- A small bearing on which light steel frames swing under a cleaning robot.
- It is held by an M5 screw and lock nut against the flat face of one steel part.
- The other part, a plate 3 thick with a 10 mm hole, turns on it. The plate's near face lies 1 mm off that flat face.
- Two of the six run instead in slots 12 wide in the same kind of plate, as end stops.
- The screw must be fully tight while the plate still swings freely.
- Load: up to 70 N each, when the brush snags and the robot's rated pull of 140 N hangs on two of them.
- Motion: a few degrees, all the time the robot drives.
- Dust, splashes, no regular greasing.
- Yearly need: 900.

One shape serves all six places. The bush is a shouldered spacer: the screw clamps it end to end, and the plate rides on its barrel. The barrel is 4.5 mm long, which is the 1 mm gap, the 3 mm plate and 0.5 mm of play, so a tight screw can't pinch the plate.

The barrel is 9.8 mm across in the 10 mm hole, which leaves room for plating and grit. The flange is 18 mm across and 2 mm thick, so it also laps both long edges of the 12 mm slot and keeps the plate on. The bore is 5.3 mm for the M5 screw, with a wall of 2.25 mm around it.

Brass runs on steel without seizing when it is dry, and doesn't rust. At 70 / (9.8 × 3) = 2.4 MPa it is lightly loaded. It is turned from bar, barrel and bore in one chucking.

The model, in CadQuery:

```python
"""Hinge bush."""

import cadquery as cq

HINGE_D = 10
HINGE_L = 4.5
HINGE_FLANGE = (18, 2)
HINGE_BORE = 5.3

result = (
    cq.Workplane("XY")
    .circle(HINGE_D / 2 - 0.1)
    .extrude(HINGE_L)
    .faces("<Z")
    .edges()
    .chamfer(0.3)
    .faces(">Z")
    .workplane()
    .circle(HINGE_FLANGE[0] / 2)
    .extrude(HINGE_FLANGE[1])
    .faces(">Z")
    .workplane()
    .hole(HINGE_BORE)
)
```
